A suction cup needs a moving rod that also carries its vacuum. Heights are from the face where the lower end piece meets the rod, with the rod fully out.

- Lower brass bush: 4.6 mm bore, from 0 to 3.5 mm.
- Spring: 5.7 mm outside, 4.8 mm inside, from 3.5 to 23 mm. It must push the rod upwards with up to 3.9 N.
- Upper brass bush: 6 mm bore, from 23 to 26 mm.
- Upper end piece: M5 thread, 7.7 mm deep, tightened to 0.8 N m. It must land on the upper bush after 10 mm of stroke.
- Lower end piece: M4 × 0.5 thread, 7 mm deep, tightened to 0.25 N m.

Spring and rod are put in from the top with both bushes in place. The air way must be at least 2 mm wide. It strokes every 20 seconds round the clock, greased once. Yearly need: 2000.

The spring needs a step to push on, and everything must enter through the 6 mm upper bush. So the rod is 5.9 mm thick above and 4.5 mm below, with the step 23 mm up. The stem passes inside the spring, and both diameters have 0.1 mm of play in their bushes.

The length between the end pieces is 26 + 10 = 36 mm, which sets the stroke. With the rod out, the thick part still fills the upper bush's whole 3 mm.

A 2.2 mm bore runs right through for the vacuum. The thinnest wall, 0.55 mm, is in the run-out groove of the M4 thread, 3.3 mm across. At 0.25 N m the thread pulls about 310 N on 4.75 mm², or 66 MPa. The M5 thread's groove, 3.9 mm across, is stressed more: at 0.8 N m about 800 N on 8.1 mm², or 98 MPa.

Stainless 303 turns well and resists rust. The rod is drilled from both ends, and both sliding diameters are ground in line.

The part in CadQuery (millimetres):

```python
"""Rod."""

import cadquery as cq

M4 = 4
M5 = 5
THREAD_CHAMFER = 0.5
RELIEF_D, RELIEF_W = {M4: 3.3, M5: 3.9}, 1.2  # their run-out groove
STROKE = 10
SLEEVE_L = 26  # the clamped tube that both bushes are pressed into
BUSH_SUNK = 1  # the upper bush lies so far under the sleeve's mouth
UPPER_BUSH_BORE, UPPER_BUSH_L = 6, 3
LOWER_BUSH_BORE = 4.6
FLANGE_T = 1
ROD_PLAY = 0.1  # a running fit, of which pressing in the bushes and clamping the sleeve take up to 0.05
ROD_D = UPPER_BUSH_BORE - ROD_PLAY
STEM_D = LOWER_BUSH_BORE - ROD_PLAY  # the rod's lower part, inside the spring
ROD_TOP_THREAD = 6.5
STEM_THREAD = 7
AIR_BORE = 2.2  # right through the rod
SEAT_DEPTH = BUSH_SUNK + UPPER_BUSH_L
SHOULDER_Z = FLANGE_T + SLEEVE_L - SEAT_DEPTH  # where the rod rests on the spring
ROD_L = SHOULDER_Z + UPPER_BUSH_L + STROKE  # from the lower end piece to the upper one


def stud(length, d=M5):
    """A threaded end on z = 0, pointing down, with its relief and chamfer."""
    return (
        cq.Workplane("XY")
        .circle(RELIEF_D[d] / 2)
        .extrude(-RELIEF_W)
        .faces("<Z")
        .workplane()
        .circle(d / 2)
        .extrude(length - RELIEF_W)
        .faces("<Z")
        .edges()
        .chamfer(THREAD_CHAMFER)
    )


rod = (
    cq.Workplane("XY")
    .circle(STEM_D / 2)
    .extrude(SHOULDER_Z)
    .faces(">Z")
    .workplane()
    .circle(ROD_D / 2)
    .extrude(ROD_L - SHOULDER_Z)
    .union(stud(STEM_THREAD, M4))
    .union(stud(ROD_TOP_THREAD).rotate((0, 0, 0), (1, 0, 0), 180).translate((0, 0, ROD_L)))
    .faces(">Z")
    .workplane()
    .hole(AIR_BORE)
)

result = rod
```
